- Links two parallel suction bars to the central spine of a robot gripper; one near each end of the spine.
- Datum: the beam's own middle, x across the gripper.
- Above: the spine, 25 mm thick and 120 wide, with 9 mm holes at (±35, ±22).
- Below: two bars, 110 mm wide, with their middles at x = ±110. Under this beam each has four M6 threads, 12 mm deep, at ±20 across from the bar's middle and ±22 along from the beam's.
- Load: half of 180 kg, doubled for lifting jerks, so about 900 N at each bar. Knocks against pallets.
- Every gram counts against the robot's payload.
- Room: 340 x 100 mm, 30 mm high.
- 600 a year.

All joints lie in two parallel planes, so a plain flat bar does the job: 6061-T6, 330 x 80 x 25 mm, sawn, drilled and tapped. Its length is that of the two bars side by side, so nothing sticks out to catch a pallet.

Bending is small. The 900 N act 75 mm outside the spine's screws, which is 68 N m. The section there, less two 8 mm holes, has 6,700 mm³: 10 MPa.

The threads set the thickness. M8 screws come down through the spine, and 25 mm of aluminium gives them 20 mm of thread, two and a half diameters, which stands repeated removal. The bars hang on eight M6 screws through 6.6 mm holes, put in from above; their heads lie beside the spine and stay reachable.

CAD program (OpenSCAD, mm):

```openscad
// Cross beam. x and y run from its middle; z = 0 is its underside, which lies on the bars.

$fn = 96;

function corners(x, y) = [[x, y], [-x, y], [-x, -y], [x, -y]];

CLEAR_M6 = 6.6;  // ISO 273
BEAM = [330, 80, 25];
BAR_PITCH = 220;
BAR_SCREWS = corners(20, 22);

BEAM_BAR_HOLES = [for (s = [-1, 1], p = BAR_SCREWS) [p.x + s * BAR_PITCH / 2, p.y]];
BEAM_SPINE_HOLES = corners(35, 22);

module holes(d, places) {
    for (p = places)
        translate(p)
            circle(d = d);
}

linear_extrude(BEAM.z)
    difference() {
        square([BEAM.x, BEAM.y], center = true);
        holes(CLEAR_M6, BEAM_BAR_HOLES);
        holes(8, BEAM_SPINE_HOLES);
    }
```
